- Covers one section of a 180 kHz side-looking sonar array and lets the sound through.
- It stands on a flat aluminium backing. The section under it is 50 mm wide and 292 mm long, and its top lies 9 mm above the backing.
- Sections follow each other every 308 mm, twelve in a row.
- Liquid potting resin is poured round the section. It has to cover the sides and top by 1 mm, and the cover must hold it there until it sets.
- Screw heads in the backing leave a strip 66 mm wide.
- Seawater to 300 m, towed at 12 knots.
- 24 a year.

Once the resin has set there is no air under the cover, so the sea presses on a solid filling and the cover needs no strength against depth. It has to be sea-proof, pass sound and serve as the mould for the resin. Chloroprene rubber does all three.

The shape is a plain channel, 60 mm wide and 14 mm high, with 4 mm walls. Its cavity of 52 × 10 mm leaves the asked 1 mm of resin beside and above the section. The outside stays 3 mm clear of the screw heads on each side.

Each piece is 304 mm long, which leaves a 4 mm seam at the 308 mm pitch. The seam falls in the middle of the 16 mm gap between two sections, so none crosses an active face, and resin fills it.

The channel is open at both ends, so alone it does not hold the resin there. Before pouring, its walls are glued to the backing all along, and tape closes the sides of every seam. The backing runs 2 mm past the covers at both ends of the row; tape round its end closes this gap too, up to the top of the cover, but leaves it open above. With the row level and the covers on top, the resin goes in at one end gap and then seam by seam, each time until it stands higher than the cavity's 10 mm in the next seam, and at last in the far end gap, so that the air leaves ahead of it.

The section is constant, so pieces are cut to length from rubber channel and 24 a year need no mould.

The model, in CadQuery:

```python
"""Array window."""

import cadquery as cq

HULL_FRONT, HULL_AFT = -1728, 1970
ARRAY_LENGTH = HULL_AFT - HULL_FRONT - 2
ARRAY_FACE_W = 60
ARRAY_FACE_H = 14
ARRAY_FACE_WALL = 4
ARRAY_SEAM = 4
SECTIONS = 12

STAVE_HALF, STAVE_H = ARRAY_FACE_W / 2 - ARRAY_FACE_WALL, ARRAY_FACE_H - ARRAY_FACE_WALL
SECTION_LENGTH = ARRAY_LENGTH / SECTIONS
WINDOW_SPAN = SECTION_LENGTH - ARRAY_SEAM

stave = cq.Workplane("XY").box(2 * STAVE_HALF, WINDOW_SPAN, STAVE_H, centered=(True, True, False))
window = (
    cq.Workplane("XY")
    .box(ARRAY_FACE_W, WINDOW_SPAN, ARRAY_FACE_H, centered=(True, True, False))
    .cut(stave)
)

result = window
```
